Needed 1,000 times a year: a plain bearing for the free end of a mud screw that turns at up to 300 rpm under a floating robot. It sits in a 22 mm bore against a shoulder with a 19 mm opening, and a circlip 7 mm further out holds it and leaves 14.6 mm free; beyond that there is room up to 28 mm from the shoulder. Measured outward from the shoulder, the steel shaft tapers from 12 mm at −2 to 10 mm at +0.5 and ends at 8.5, and it can move up to 2 mm further out as the screw warms; the load is about 15 N, with knocks of 220 N, muddy water stands outside, two lip seals on the shaft keep it out on the screw's side of the shoulder, and the grease must stay in.

Acetal runs well on steel with little grease and doesn't rust, and at this number it is turned from bar.

The body is 22.08 mm across, a light press in the bore, and 7 mm long to fill the space up to the circlip. A tail of 13 mm passes through the circlip and gives the shaft its depth. The hole is blind, 11 mm deep with a 2.5 mm floor, so grease stays in and mud out at the outer end; the two lip seals see to the inner one. The shaft's end has 2.5 mm to move.

The press closes the bore by about 0.1 mm, so I turn it to 10.25 mm. The mouth opens to 12.25 mm over 2.5 mm, or the shaft's taper would jam in it as the screw grows. That leaves 5.5 mm of bearing length: 220 / (10 x 5.5) = 4 MPa in a knock, which acetal takes.

The model, in OpenSCAD:

```openscad
// Idle bush. A blind bush that keeps its grease and lets the screw grow. A circlip holds it.

$fn = 96;

SEAT_D = 22;
BEARING_W = 7;
BUSH_L = 13.5;
BUSH_DEPTH = 11;
BUSH_TAIL_D = 13;
BUSH_PRESS = 0.08;
BUSH_BORE = 10.25;  // the bore closes by 0.1 in the housing
BUSH_LEAD = 1;  // its mouth leaves room for the shaft's taper, as the screw grows by up to 2
SEAL_LEAD_L = 2.5;

r = (SEAT_D + BUSH_PRESS) / 2;
tail = BUSH_TAIL_D / 2;
bore = BUSH_BORE / 2;

rotate_extrude()
    polygon([
        [bore + BUSH_LEAD, 0],
        [r - 0.5, 0],
        [r, 0.5],
        [r, BEARING_W],
        [tail, BEARING_W],
        [tail, BUSH_L - 0.5],
        [tail - 0.5, BUSH_L],
        [0, BUSH_L],
        [0, BUSH_DEPTH],
        [bore, BUSH_DEPTH],
        [bore, SEAL_LEAD_L]
    ]);
```
